Round the tail of an indoor vehicle runs a dark blue band, set in an opening of the plastic cover, with a light at each corner. A safety scanner looks out through the same opening. This part is the band above the scanner's view; 200 are needed a year.

From the vehicle's middle, x to the rear, z from the floor:
- The opening reaches forward to x = 364 on both sides. Its top edge is at z = 240, with upper corners of 45 mm radius.
- Nothing may stand between z = 180 and 204.
- The cover is 3 mm thick. At z = 300 its outside is flat at x = 555 for 96 mm, then bends with 600 mm radius through 22 degrees, runs 4 mm straight, and bends with 100 mm radius into sides at y = 339. Below that it leans out 1 degree.
- Each corner light's lens is 12 mm high, from z = 217, and runs from 2 mm before the tight bend to 26 mm past it.

A scanner must not look through a pane, so the band simply ends at z = 204 and leaves the slot open.

Tinted acrylic carries its colour right through and needs no paint. The 3 mm sheet matches the cover's thickness. A strip is cut oversize, bent hot over a form, and only then routed to its outline and both lens windows: acrylic sheet can shrink by 2% when it is first heated, which is 18 mm on the band's 914 mm, and the gaps are only 0.2 mm. To let a flat strip bend in one direction only, the band stands upright, although the cover leans. It is set 1.8 mm outside the cover's shoulder line, and so stands about 0.1 mm proud at its lower edge and 0.75 mm at the top.

Its outline is 0.2 mm smaller than the opening, and the windows are 0.2 mm larger than the lenses all round; the glue goes there. The windows' corners are drawn sharp, for lenses with square corners, and are routed with a 1 mm cutter: it leaves a radius of 0.5 mm, and with that gap up to 0.68 mm clears the lens. About 13 mm of acrylic remain under each window and 11 mm above it, or 6 mm where the band's upper corner is rounded off, which keeps the strip whole through the tight corners.

The part in CadQuery (millimetres):

```python
"""Rear band."""

import math
import cadquery as cq

PANE_GAP = 0.2
BASE_REAR, BASE_HALF = 555, 339
BASE_TOP = 300
BASE_WALL = 3
BASE_DRAFT = 1
BASE_REAR_BENDS, BEND_FLAT = [(600, 22), (100, 68)], 4
REAR_BAND = (364, 154, 240, 8, 45)
REAR_LIGHTS = ((165, 217), 12, 26)
SCAN_SLOT = (180, 204)  # each band is open between these heights, for a scanner to look through


def end_run(nose, half, bends, inset=0):
    """Lines and arcs (start, middle, end) from the edge of an end wall's flat on +x round to the +y side."""
    steps, x, y, heading = [], nose - inset, 0, 0
    for i, (r, angle) in enumerate(bends):
        if i:
            start = (x, y)
            x, y = x - BEND_FLAT * math.sin(heading), y + BEND_FLAT * math.cos(heading)
            steps.append([start, (x, y)])
        r -= inset
        cx, cy = x - r * math.cos(heading), y - r * math.sin(heading)
        steps.append([(cx + r * math.cos(a), cy + r * math.sin(a)) for a in (heading + math.radians(angle) * f for f in (0, 0.5, 1))])
        (x, y), heading = steps[-1][-1], heading + math.radians(angle)
    return [[(u, v + half - inset - y) for u, v in step] for step in steps]


def end_edges(end, inset, reach):
    """A whole end wall on +x, from x = reach on one side round to the other."""
    run = end_run(*end, inset)
    run.append([run[-1][-1], (reach, run[-1][-1][1])])
    other = [[(u, -v) for u, v in step[::-1]] for step in run[::-1]]
    return other + [[other[-1][-1], run[0][0]]] + run


def face_of(steps, z):
    """The closed outline of a run of lines and arcs at height z; gaps are closed by lines."""
    sketch = cq.Workplane("XY", origin=(0, 0, z)).moveTo(*steps[0][0])
    last = steps[0][0]
    for step in steps:
        if math.dist(last, step[0]) > 1e-6:
            sketch = sketch.lineTo(*step[0])
        sketch = sketch.lineTo(*step[1]) if len(step) == 2 else sketch.threePointArc(step[1], step[2])
        last = step[-1]
    return sketch.close()


def spread(z):
    """How far the draft takes the base cover out at that height."""
    return (BASE_TOP - z) * math.tan(math.radians(BASE_DRAFT))


def corner_run(end, lights, inset, play=0):
    """The tight bend at the +y corner of an end, with a straight before and after it."""
    arc = end_run(*end, inset)[-1]
    heading = math.radians(90 - end[2][-1][1])
    lead = BEND_FLAT / 2 + play
    return [
        [(arc[0][0] + lead * math.sin(heading), arc[0][1] - lead * math.cos(heading)), arc[0]],
        arc,
        [arc[-1], (arc[-1][0] - lights[2] - play, arc[-1][1])],
    ]


end = (BASE_REAR, BASE_HALF, BASE_REAR_BENDS)
lights = REAR_LIGHTS
reach, z0, z1, lower, upper = REAR_BAND
low = SCAN_SLOT[1]
high = BASE_TOP

inset = -round(spread((z0 + z1) / 2), 1)
wall = (
    face_of(end_edges(end, inset, reach - 5), low)
    .extrude(high - low)
    .cut(face_of(end_edges(end, inset + BASE_WALL, reach - 5), low).extrude(high - low))
)

profile = (
    cq.Workplane("XZ")
    .polyline([
        (reach + PANE_GAP, z0 + PANE_GAP),
        (700, z0 + PANE_GAP),
        (700, z1 - PANE_GAP),
        (reach + PANE_GAP, z1 - PANE_GAP),
    ])
    .close()
    .extrude(400, both=True)
    .edges("|Y").edges("<X").edges("<Z").fillet(lower - PANE_GAP)
    .edges("|Y").edges("<X").edges(">Z").fillet(upper - PANE_GAP)
)

result = wall.intersect(profile)

outer = corner_run(end, lights, inset - 1, PANE_GAP)
inner = corner_run(end, lights, inset + BASE_WALL + 1, PANE_GAP)
for z in lights[0]:
    if low < z < high:
        window = face_of(outer + [step[::-1] for step in inner[::-1]], z - PANE_GAP).extrude(lights[1] + 2 * PANE_GAP)
        result = result.cut(window).cut(window.mirror("XZ"))
```
